The base stands still on a steel pedestal and carries a six-axis robot arm that turns above it. Datum: centre of the underside, z up.

- Pedestal: four M16 threads on a 260 mm square round a 250 mm hole. Nothing may stand below z = 0.
- Arm: a steel disc 235.86 mm across, underside at z = 130, with eight M10 threads on a 176 mm circle and one 10 mm dowel.
- Seal: a lip 261 mm across runs on a flat rim at z = 223.
- Load: 1,400 Nm about the axis and 1,700 Nm tipping.
- Openings: a 168 x 78 mm connector plate at the back (centre z = 56), a 100 mm round cover on each side (z = 60), and a 244 mm floor plate, 6 mm deep with gasket and screw heads.
- A 16 mm cable bundle rises through the middle. Its bracket takes two M3 screws 10 mm apart, and its earth wire one M4 screw.
- Lifting: the whole arm, 140 kg with this base, hangs from brackets on the base.
- Hosed down daily.
- 400 a year; no tool above 15,000 euro.

A hollow body with four openings, at 400 a year and under that tooling limit, points to a cored sand casting in A356, milled at its faces and painted. The lower walls are 9 mm.

The disc sits in a 236 mm bore, 5 mm deep, on a 17 mm web. Eight M10 screws come up from below. At 1,400 Nm they must hold 1,400 / 0.088 = 16 kN by friction, and 8 x 30 kN x 0.15 gives 36 kN. The dowel only sets the angle.

The foot is 300 mm square and 22 mm thick. Tipping over a diagonal pulls 1,700 / 0.368 = 4.6 kN on one M16 bolt. Each bolt stands in a pocket 38 mm wide, enough for a 30 mm washer, with a rib on either side to lead the force up into the wall.

The floor plate lies in an 8 mm recess, so its screw heads stay clear of the pedestal. Flat pads higher up take lifting brackets, each on two M8 threads, 16 mm deep in the solid rim of the web. If the lift tilts, one bracket can carry all 140 kg, or 1.4 kN. With its eye 40 mm out from the wall, to clear the arm above, and its screws 13 mm below the pad's upper edge, that pulls 1.4 x 40 / 13 = 4.3 kN on the two. M4 screws of class 8.8 break at 7 kN each, 3.3 times the pull, where lifting calls for at least 4. Two M8 screws break at 58 kN, 13 times the pull. Between lifts, eight M8x12 screws close the threads against the hose; they are asked of the arm's designer.

The model, in CadQuery:

```python
"""Base."""

import math
import cadquery as cq


SHOULDER_HEIGHT = 380
EDGE = 0.5
LEAD_IN = 0.8  # on the castings' seats
SEAM = 3  # gap between two links, closed by a face seal
PITCH = {2.5: 0.45, 3: 0.5, 4: 0.7, 5: 0.8, 6: 1, 8: 1.25, 10: 1.5, 14: 2, 16: 2}
CLEARANCE = {2.5: 2.9, 3: 3.4, 4: 4.5, 5: 5.5, 6: 6.6, 8: 9, 10: 11, 14: 15.5, 16: 18}
COUNTERBORE = {3: 7, 4: 8, 5: 10, 6: 11, 8: 14, 10: 17.5, 14: 23, 16: 32}
LINK_WASHERS = {8: (15, 1.6), 10: (18, 1.6)}  # hardened and captive: the links' screws, at 20 and 30 kN, press the castings with under 190 N/mm2


class GEAR_58:
    """The joint above the base. Its z runs from the gear plate's face into the driven link."""

    skin, race_d, sensor_rim = 264, 236, 156
    link, dowel = (176, 8, 10), (10, 24)  # bolt circle: diameter, count, thread; dowel: diameter, length
    sensor_top, web = 96, 17
    web_top = sensor_top + web


SEAT = 5  # depth of a link's seat round its torque sensor
HOME_MARK = (4, 1, 8)  # gauge pin, depth and length of the groove that runs straight across a seam when its axis is at home
TURRET_SEAM, TURRET_SKEW = 154, 14  # from the shoulder's axis down to the gear plate's face, and the angle at which the turret's gear is turned
BASE_ROWS = [(0, 186), (50, 175), (90, 162), (125, 150), (160, 139.5), (195, 134), (223, 132)]
FOOT, FOOT_T, FOOT_BOLTS, FOOT_CORNER, BASE_WALL, DRAFT = 300, 22, 260, 18, 9, 2
RIB_ROWS = [(20, 180, 11), (105, 167, 7), (126, 143, 5)]  # height, reach along the diagonal, thickness
BOLT_POCKET = (163, 38)  # its back from the axis, its width
PORT_Z = 60
PORT_FACE = 160
PORT_D = 100
PORT_BORE = 74
PORT_PCD = 87
PANEL_Z = 56
PANEL_FACE = 156
PANEL = (168, 78)
PANEL_WINDOW = (144, 54)
FLOOR_D = 244
FLOOR_BORE = 212
FLOOR_PCD = 228
FLOOR_SCREWS = 12
FLOOR_RECESS = 8
PAD_Z, PAD_FACE, DATUM, SIDE_DATUM_Y = 120, 145, (28, 12, 2), -100
BRACKET_PITCH = 10  # of the cable bracket's screws
EARTH_ANGLE = 45  # from a link's cable bracket to its earth screw


def polar(d, count, start=0):
    return [(d / 2 * math.cos(a), d / 2 * math.sin(a)) for a in (math.radians(start + 360 * k / count) for k in range(count))]


def grid(dx, dy, nx=2, ny=2, centre=(0, 0)):
    return [(centre[0] + dx * (i - (nx - 1) / 2), centre[1] + dy * (j - (ny - 1) / 2)) for i in range(nx) for j in range(ny)]


def above(z):
    return cq.Plane((0, 0, z), (1, 0, 0), (0, 0, 1))


def below(z):
    return cq.Plane((0, 0, z), (1, 0, 0), (0, 0, -1))


def radial(r, angle, z):
    """A plane that looks outward at that radius, with its y along the axis."""
    a = math.radians(angle)
    out, up = cq.Vector(math.cos(a), math.sin(a), 0), cq.Vector(0, 0, 1)
    return cq.Plane(out * r + up * z, up.cross(out), out)


def rounded(width, height, r):
    return cq.Sketch().rect(width, height).vertices().fillet(r)


def turned(plane, corners):
    """A body of revolution about the plane's normal, from a half section of (diameter, z)."""
    return (
        cq.Workplane(cq.Plane(plane.origin, plane.xDir, plane.yDir * -1))
        .polyline([(d / 2, z) for d, z in corners])
        .close()
        .revolve(360, (0, 0), (0, 1))
    )


def passing(m, depth, sunk):
    return [(COUNTERBORE[m], sunk), (CLEARANCE[m], depth + EDGE)]


def tapped(m, depth):
    core = round((m - PITCH[m]) * 20) / 20
    return [(m, depth), (core, depth + 2 * PITCH[m])]


def drill(body, plane, spots, steps):
    """Cuts like holes that enter from a plane; steps are (diameter, depth)."""
    for d, depth in steps:
        body = body.cut(cq.Workplane(plane).pushPoints(spots).circle(d / 2).extrude(-depth))
    return body


BASE_SEAT = cq.Plane((0, 0, SHOULDER_HEIGHT - TURRET_SEAM), (0, 1, 0), (0, 0, -1))
CEILING = BASE_SEAT.origin.z - GEAR_58.web_top
WEB_INSIDE = cq.Plane((0, 0, CEILING), (0, 1, 0), (0, 0, -1))
WEB_OUTSIDE = cq.Plane((0, 0, CEILING + GEAR_58.web), (0, 1, 0), (0, 0, 1))
PORTS = [radial(PORT_FACE, angle, PORT_Z) for angle in (0, 180)]
PANEL_PLANE = radial(PANEL_FACE, 90, PANEL_Z)
PANEL_SCREWS = grid((PANEL[0] - 12) / 2, PANEL[1] - 12, 3, 2)
PADS = [radial(PAD_FACE, angle, PAD_Z) for angle in (0, 90, 180, 270)]
PAD_SCREWS = grid(20, 0, 2, 1, (0, 7))
DATUMS = [radial(FOOT / 2, 270, 0), cq.Plane((FOOT / 2, SIDE_DATUM_Y, 0), (0, 1, 0), (1, 0, 0))]
BASE_MOUTH, BASE_HOME = GEAR_58.skin - 14, 90 + TURRET_SKEW


def base_skin():
    rib = cq.Workplane(
        obj=cq.Solid.makeLoft(
            [cq.Workplane("XY", origin=(reach - 20, 0, z)).rect(40, thick).val() for z, reach, thick in RIB_ROWS], True
        )
    )
    pocket = (
        cq.Workplane("XY", origin=(BOLT_POCKET[0] + 40, 0, FOOT_T))
        .placeSketch(rounded(80, BOLT_POCKET[1], 8))
        .extrude(PAD_Z, taper=-DRAFT)
    )
    foot = rounded(FOOT, FOOT, FOOT_CORNER)
    height = BASE_ROWS[-1][0]

    skin = (
        cq.Workplane(cq.Plane((0, 0, 0), (1, 1, 0), (1, -1, 0)))
        .moveTo(0, BASE_ROWS[0][0])
        .lineTo(BASE_ROWS[0][1], BASE_ROWS[0][0])
        .spline([(r, z) for z, r in BASE_ROWS[1:]], includeCurrent=True)
        .lineTo(0, height)
        .close()
        .revolve(360, (0, 0), (0, 1))
    )
    skin = skin.intersect(cq.Workplane("XY").placeSketch(foot).extrude(height, taper=DRAFT))
    skin = skin.union(cq.Workplane("XY").placeSketch(foot).extrude(FOOT_T, taper=DRAFT))

    corners = (45, 135, 225, 315)
    for angle in corners:
        for _, y in grid(0, BOLT_POCKET[1] + 10, 1, 2):
            skin = skin.union(rib.translate((0, y, 0)).rotate((0, 0, 0), (0, 0, 1), angle))
    for angle in corners:
        skin = skin.cut(pocket.rotate((0, 0, 0), (0, 0, 1), angle))

    for port in PORTS:
        skin = skin.union(
            cq.Workplane(port)
            .moveTo(PORT_D / 2 + 2, 2)
            .threePointArc((0, PORT_D / 2 + 2), (-PORT_D / 2 - 2, 2))
            .lineTo(-PORT_D / 2 - 5, -PORT_Z)
            .lineTo(PORT_D / 2 + 5, -PORT_Z)
            .close()
            .extrude(-40)
        )

    half, top = PANEL[0] / 2 + 2, PANEL[1] / 2 + 2
    boss = (
        cq.Sketch()
        .polygon([(-half - 3, -PANEL_Z), (half + 3, -PANEL_Z), (half, top), (-half, top), (-half - 3, -PANEL_Z)])
        .vertices(">Y")
        .fillet(6)
    )
    return skin.union(cq.Workplane(PANEL_PLANE).placeSketch(boss).extrude(-45))


def sensor_seat(g, plane, mouth, floor):
    """The room in a driven link for bearing and torque sensor, with the sensor's seat and the cable way"""
    d, ledge, way = g.race_d, g.sensor_top - SEAT, g.sensor_rim - 2
    return turned(plane, [(0, SEAM - 1), (mouth, SEAM - 1), (floor, ledge), (d + 2 * LEAD_IN, ledge), (d, ledge + LEAD_IN),
                          (d, g.sensor_top), (way, g.sensor_top), (way, g.web_top + 1), (0, g.web_top + 1)])


def base_room():
    sill, wide = FLOOR_RECESS + 14, 2 * (BOLT_POCKET[0] - BASE_WALL)
    room = turned(above(0), [(0, -1), (FLOOR_BORE, -1), (FLOOR_BORE, sill), (wide - 10, sill), (wide, sill + 5),
                             (wide - 16, CEILING - 5), (wide - 26, CEILING), (0, CEILING)])
    room = room.intersect(
        cq.Workplane(above(-1)).rect(FOOT - 2 * BASE_WALL, FOOT - 2 * BASE_WALL).extrude(CEILING + 2, taper=DRAFT)
    )
    return room.union(sensor_seat(GEAR_58, BASE_SEAT, BASE_MOUTH, BASE_MOUTH + 18))


def base_holes(body):
    g = GEAR_58
    d, count, m = g.link
    through = g.web + EDGE
    body = drill(body, WEB_INSIDE, polar(d, count, 180 / count), [(LINK_WASHERS[m][0] + 0.5, 1), (CLEARANCE[m], through)])
    body = drill(body, WEB_OUTSIDE, grid(0, BRACKET_PITCH, 1, 2, (d / 2 - 1, 0)), [(3, through)])
    body = drill(body, above(FOOT_T), grid(FOOT_BOLTS, FOOT_BOLTS), passing(16, FOOT_T, sunk=1))
    body = drill(body, below(FLOOR_RECESS), polar(FLOOR_PCD, FLOOR_SCREWS), tapped(4, 9))
    body = drill(body, PANEL_PLANE, PANEL_SCREWS, tapped(4, 8))
    for port in PORTS:
        body = drill(body, port, polar(PORT_PCD, 4, 45), tapped(4, 8))
    for pad in PADS:
        body = drill(body, pad, PAD_SCREWS, tapped(8, 16))
    # The sensor's rim centres the link, and one dowel clocks it.
    body = drill(body, WEB_OUTSIDE, polar(d, 1, -135), [(g.dowel[0], through)])
    return drill(body, WEB_OUTSIDE, polar(d, 1, -EARTH_ANGLE), [(4, through)])


def home_mark(g, plane, angle):
    """The groove in a rim. A gauge pin laid across the seam finds the motor's turn again, and the encoder gives the rest."""
    pin, deep, long = HOME_MARK
    return (
        cq.Workplane(plane)
        .workplane(offset=SEAM - 1)
        .pushPoints(polar(g.skin + pin - 2 * deep, 1, angle))
        .circle(pin / 2)
        .extrude(long + 1)
    )


base = base_skin().cut(base_room())
base = base.cut(cq.Workplane("XY").circle(FLOOR_D / 2 + 1).extrude(FLOOR_RECESS))
for port in PORTS:
    base = base.cut(cq.Workplane(port).circle(PORT_BORE / 2).extrude(-32))
base = base.cut(cq.Workplane(PANEL_PLANE).placeSketch(rounded(*PANEL_WINDOW, 12)).extrude(-42))
for pad in PADS:  # machined pads for the lifting brackets
    base = base.cut(cq.Workplane(pad).center(0, 15).rect(100, 30).extrude(20))
for datum in DATUMS:
    base = base.cut(cq.Workplane(datum).placeSketch(rounded(DATUM[0], 2 * DATUM[1], 4)).extrude(-DATUM[2]))
base = base_holes(base)
base = base.cut(home_mark(GEAR_58, BASE_SEAT, BASE_HOME))

result = base
```
